- Divides a water separator in two. Chilled air and water fall on it from a heat exchanger; all of it must go down one central pipe and none straight to the dry air outlet beneath.
- The separator is an upright aluminium box, 82 × 62 mm inside with corners of 6 mm radius, open at the top until the exchanger is put on.
- The exchanger's underside is level with the box's top. The outlet window in the side wall begins 24 mm below that, and the tray must lie between them.
- Pipe: aluminium, 32 mm outside, 45 g, hanging from the tray. Its upper end must not hold water back.
- Pressure difference: at most the dryer's whole permitted loss, 0.4 bar.
- Cold condensate.
- 1200 a year.

Both sides of the tray are at almost the same pressure, so it is a partition and not a pressure wall. Even with the full 0.4 bar across it, 3 mm sheet sees 0.75 × 0.04 × (61.6 / 3)² = 13 MPa over the short span. With the pipe's hole taken out of the length this becomes 21 MPa, low for welded 5052.

It is a flat plate, laser cut and tumbled.

- Outline 81.6 × 61.6 mm with 6 mm corners: 0.2 mm of play all round lets it slide down the box, and is narrow enough to close with a weld. A gap left open would let wet air past the pipe.
- The hole is 32.2 mm, in the middle. The pipe passes right through and is welded flush with the upper face, so no rim stands up to hold water.
- At 3 mm thick it fits easily into the 24 mm between exchanger and window.

The part in FreeCAD (millimetres):

```python
"""Separator tray. It shuts the exchanger off from the dry air outlet, and gathers air and water into the central pipe.
Its origin is the middle of its underside, which lies 20 mm below the box's top; z points up."""

import FreeCAD as App
import Part
from FreeCAD import Vector

WELD_PLAY = 0.2
CORE_WIDTH = 100
WET_LAYERS = 5
WET_GAP = 8
COLD_GAP = 5
PARTING = 1
CAP_SHEET = 6
LAYER_PITCH = WET_GAP + COLD_GAP + 2 * PARTING
CORE_DEPTH = (WET_LAYERS - 1) * LAYER_PITCH + WET_GAP + 2 * CAP_SHEET
SUMP_WALL = 9
SUMP_CORNER = 6
TRAY_T = 3
DOWNPIPE_D = 32
Z = Vector(0, 0, 1)


def inset(size, margin):
    return size[0] - 2 * margin, size[1] - 2 * margin


def drill(shape, d, starts, way, depth):
    """Round holes from each start along way."""
    return shape.cut([Part.makeCylinder(d / 2, depth, start, way) for start in starts])


def pad(size, radius):
    """Rounded rectangle on the XY plane."""
    x, y = size[0] / 2 - radius, size[1] / 2 - radius
    corners = [(x, y, 0), (-x, y, 90), (-x, -y, 180), (x, -y, 270)]
    arcs = [Part.makeCircle(radius, Vector(cx, cy, 0), Z, a, a + 90) for cx, cy, a in corners]
    edges = []
    for i, arc in enumerate(arcs):
        before = arcs[i - 1]
        edges.append(Part.makeLine(before.valueAt(before.LastParameter), arc.valueAt(arc.FirstParameter)))
        edges.append(arc)
    return Part.Face(Part.Wire(edges))


SUMP_INSIDE = (CORE_WIDTH - 2 * SUMP_WALL, CORE_DEPTH - 2 * SUMP_WALL)

part = pad(inset(SUMP_INSIDE, WELD_PLAY), SUMP_CORNER).extrude(Z * TRAY_T)
part = drill(part, DOWNPIPE_D + WELD_PLAY, [Vector(0, 0, 0)], Z, TRAY_T)

result = part
Part.show(result)
```
